- Links the main fuse to the contactor in a 51 V vehicle supply.
- Both terminals are M8 studs standing upright, 90 mm apart, with their seats at the same height.
- Serrated flange nuts, 17.9 mm across the flange, hold it down.
- Insulating caps over the studs have a side slot 21 mm wide for the conductor.
- Current: 65 A steadily, 200 A for a few seconds.
- Damp air, vibration, and tools may be dropped nearby.
- Yearly need: 200.

With both seats level and only 90 mm apart, a flat bar is shorter and stiffer than a cable with two lugs, and it can't be routed wrongly.

The width is 20 mm: enough to seat the whole 17.9 mm nut flange, and still free in the cap's 21 mm slot. At 2 mm thick the section is 40 mm², so 65 A is 1.6 A/mm² and the short 200 A peak is 5. Over 90 mm the steady 65 A lose less than 0.2 W.

Copper sheet is laser-cut to 110 mm overall with 5 mm corner radii, then tumbled so that no burr pierces the insulation. The 8.5 mm holes leave a little play for the studs' positions. The bar is tinned against corrosion, and the stretch between the contact faces is coated with epoxy powder in case a spanner falls across it.

CAD program (build123d, mm):

```python
"""Fuse busbar."""

from build123d import *

BRAKE_X = -700
UNITS = {
    "Traction controller": ("Rear tray", (990, 0), 0, (210, 140, 56)),
    "Converter": ("Rear tray", (990, -124), 0, (200, 90, 60)),
    "Main fuse": ("Rear tray", (910, 125), 0, (80, 40, 56)),
    "Contactor": ("Rear tray", (1050, 125), 0, (80, 60, 56)),
    "Brake servo": ("Brake bed", (BRAKE_X, -88), 90, (130, 70, 56)),
    "Master cylinder": ("Brake bed", (BRAKE_X, 80), 90, (110, 60, 46)),
    "Backup battery": ("Front tray", (-790, -76), 90, (156, 70, 115)),
    "Fuse box": ("Front tray", (-790, 96), 90, (120, 80, 50)),
    "Radar": ("Front tray", (-868, 0), 90, (110, 26, 80)),
    "Computer": ("Equipment panel", (0, 680), 0, (280, 180, 76)),
    "Router": ("Equipment panel", (-275, 680), 90, (90, 70, 30)),
    "Inertial unit": ("Equipment panel", (275, 595), 0, (56, 44, 26)),
    "Loudspeaker": ("Equipment panel", (275, 680), 90, (76, 76, 40)),
}
FUSE_PITCH = 50
BUSBAR_W = 20
BUSBAR_T = 2
PLAN = Plane.XY
ADD = Mode.ADD
CUT = Mode.SUBTRACT
FAR = 2000


def pair(size, about=0):
    return about - size, about + size


def outline(*corners):
    """A polygon; a corner (x, y, r) is rounded."""
    with BuildSketch() as sketch:
        with BuildLine():
            Polyline([c[:2] for c in corners], close=True)
        make_face()
        for x, y, r in (c for c in corners if len(c) > 2):
            fillet(sketch.vertices().sort_by_distance((x, y, 0))[0], r)
    return sketch.sketch


def oblong(x0, x1, y0, y1, r=0):
    return outline(*[(x, y, r) if r else (x, y) for x, y in ((x0, y0), (x1, y0), (x1, y1), (x0, y1))])


def slab(sketch, plane, start, end, mode=ADD):
    extrude(plane.offset(start) * sketch, amount=end - start, dir=plane.z_dir, mode=mode)


def rounds(d, plane, start, end, points=((0, 0),), mode=ADD):
    with Locations([plane.offset(start).location * Pos(*p) for p in points]):
        Cylinder(d / 2, end - start, align=(Align.CENTER, Align.CENTER, Align.MIN), mode=mode)


def holes(d, plane, points=((0, 0),), start=-FAR, end=FAR):
    rounds(d, plane, start, end, points, CUT)


pitch = UNITS["Contactor"][1][0] - UNITS["Main fuse"][1][0] - FUSE_PITCH

with BuildPart() as p:
    slab(oblong(-BUSBAR_W / 2, pitch + BUSBAR_W / 2, *pair(BUSBAR_W / 2), 5), PLAN, 0, BUSBAR_T)
    holes(8.5, PLAN, [(0, 0), (pitch, 0)])

result = p.part
```
